Two small lenses and a stop need a common mount that can be focused over an image sensor and then fixed. Heights are from the sensor's glass. Both lenses are 3.4 mm across (+0.025/-0.045); centring decides the sharpness. The stop, also 3.4 mm across, lies from 1.53 to 1.58 mm. The front lens rests on it, its flange's top at 2.475 mm; its face, 2.3 mm across, stands 0.25 mm higher and looks out 70 degrees each side. The rear lens reaches down to 0.48 mm. The holder has an M5.5 x 0.35 thread from 0.05 to 1.75 mm, with a hard floor at its bottom; leave 0.15 mm of travel toward the glass. Over it lies a board with a 5.3 mm hole, up to 2.25 mm. LEDs stand on this, 3.7 mm from the axis, with tops at 2.85 mm; they mustn't shine into the lens. 50,000 a year.

Focusing by thread needs no extra piece, so the barrel carries M5.5 x 0.35 on its lower 1.25 mm. Its end stands 0.15 mm above the holder's floor. It is moulded in black glass-filled PBT.

Everything loads from behind into one straight bore, so a single mould pin centres both lenses. The bore is 3.45 mm, +0.045/-0.025, which never binds on the largest rim and leaves 0.14 mm of play at worst. The front lens lies against a lip, then come the stop and the rear lens.

Above the thread the head narrows to 5.1 mm, 0.1 mm clear of the board's hole on each side. Two flats, 0.2 mm deep, take the focusing key. The hood opens at 74 degrees from the axis, beyond the 70 that the lens sees. Its rim is at 2.925 mm, just above the LEDs' tops, so their direct light is cut off.

The model, in build123d:

```python
"""Lens barrel. Threaded outside, with two flats on its head to focus by. Loaded from behind: the front lens lies on the hood's lip, the stop on that, and the rear lens on the stop. Drawn upward from its lower end, which stands 0.2 mm above the sensor's glass; the constants that end in _Z are heights from the far end of the whole product."""

from build123d import *

BOARD_T = 0.5
RADIO_Z = 3.9
RADIO_GAP = 2.0
SWITCH_Z = RADIO_Z + BOARD_T + RADIO_GAP
BAY_Z = SWITCH_Z + BOARD_T
CELL_STOP_H = 0.8
CONTACT_GAP = CELL_STOP_H + 0.15
CELL_H = 2.7
CELL_Z = BAY_Z + CONTACT_GAP
CELLS_TOP = CELL_Z + 2 * CELL_H
MAGNET_H = 1.5
LEDGE_H = 0.35
MAGNET_Z = CELLS_TOP + LEDGE_H
HEADROOM = 1.0
PROCESSOR_Z = MAGNET_Z + MAGNET_H + HEADROOM
CAMERA_GAP = 1.95
SENSOR_Z = PROCESSOR_Z + BOARD_T + CAMERA_GAP
HOLDER_Z = SENSOR_Z + BOARD_T
LED_Z = 21.6
LED_HOLE_D = 5.3
LEAD_IN = 0.15
SENSOR_H = 0.8
POCKET_H = SENSOR_H + 0.05
THREAD_D = 5.5
LENS_D = 3.4
LENS_PLAY = 0.05
KEY_FLAT = 0.2  # for the key that turns the barrel
FRONT_T, REAR_T = 0.5, 0.75  # on the axis
FACE_D, FACE_PROUD = 2.3, 0.25  # the face stands out of the front lens's flange, into the hood
BACK_FOCUS, REAR_GAP, FRONT_GAP = 0.765, 0.015, 0.645  # the air from the sensor's glass to the rear lens, from that to the stop, and on to the front lens
STOP_T = 0.05
REAR_LENS_Z = HOLDER_Z + SENSOR_H + BACK_FOCUS  # the vertices of the lenses' backs
STOP_Z = REAR_LENS_Z + REAR_T + REAR_GAP
FRONT_LENS_Z = STOP_Z + STOP_T + FRONT_GAP
FRONT_LENS_TOP = FRONT_T - FACE_PROUD
HOOD_Z = FRONT_LENS_Z + FRONT_LENS_TOP
BARREL_Z = HOLDER_Z + POCKET_H + 0.15  # leaves the barrel 0.15 to focus inward
HEAD_D = LED_HOLE_D - 0.2
HOOD_BORE, HOOD_LAND, HOOD_D, HOOD_H = FACE_D + 0.3, 0.2, 4.3, 0.45  # clears the view, and shades the lens from the LEDs
BARREL_TOP = HOOD_Z + HOOD_H
THREAD_TOP = LED_Z - 0.3  # the holder's mouth above it is the well for the glue that locks the focus
TOWARD_Y = (Align.CENTER, Align.MIN, Align.MIN)

bore, shoulder, lip, top = (LENS_D + LENS_PLAY) / 2, THREAD_TOP - BARREL_Z, HOOD_Z - BARREL_Z, BARREL_TOP - BARREL_Z
with BuildPart() as barrel:
    with BuildSketch(Plane.XZ) as section:
        Polygon((bore, 0), (THREAD_D / 2, 0), (THREAD_D / 2, shoulder), (HEAD_D / 2, shoulder), (HEAD_D / 2, top), (HOOD_D / 2, top),
                (HOOD_BORE / 2, lip + HOOD_LAND), (HOOD_BORE / 2, lip), (bore, lip), align=None)
        chamfer(section.vertices().group_by(Axis.Y)[0], LEAD_IN)
    revolve(axis=Axis.Z)
    with PolarLocations(0, 2), Locations((0, HEAD_D / 2 - KEY_FLAT, shoulder)):
        Box(HEAD_D, HEAD_D, top, align=TOWARD_Y, mode=Mode.SUBTRACT)

result = barrel.part
```
